In a pair of powered pruning shears, two of these work side by side and pull the blade shut. Each joins a journal on a sliding crosshead to one on the blade's lever, 26 mm apart and both 8 mm in diameter. A journal offers 6.6 mm of length between its shoulder and a retaining clip. Behind the crosshead's journal, a collar stands 9 mm from its centre. The frame's edge runs beside one of the two links, and at the end of the closing stroke the centre of the lever's journal comes within 8.36 mm of it. Each piece pulls 1,220 N in a normal cut and 2,030 N at the drive's peak, while it swings up to 8° to one side. Sap, water and grit get in, and oiling can't be relied on. 240 a year.

Without reliable oil, the journals need dry bearings, so each eye is bored to 10 mm for a PTFE-lined bronze bush, 8 mm inside and 6 mm long. At peak load the bush sees 2,030/(8 × 6) = 42 MPa, and 25 in a normal cut.

The link is cut from 6.35 mm 304 plate, which fills the journal's length and leaves 0.25 mm of side play. The ends are round with an 8 mm radius, 1 mm short of the collar at any angle and 0.36 mm short of the frame's edge at the closest. That leaves 3 mm of metal each side of the bore: 2,030 N over 38 mm² is 53 MPa, so plain 304 will do, without hardening.

The laser cuts the outline, and both eyes are reamed in one jig, because two links that differ in length would share the pull unevenly.

CAD program (CadQuery, mm):

```python
"""Link."""

import cadquery as cq

SLAB = 6.35
LINK = 26
LINK_W = 16
LINK_BORE = 10


def make_link():
    return (
        cq.Workplane("XY")
        .workplane(offset=-SLAB / 2)
        .center(LINK / 2, 0)
        .slot2D(LINK + LINK_W, LINK_W)
        .extrude(SLAB)
        .cut(
            cq.Workplane("XY")
            .pushPoints([(0, 0), (LINK, 0)])
            .circle(LINK_BORE / 2)
            .extrude(SLAB, both=True)
        )
    )


result = make_link()
```
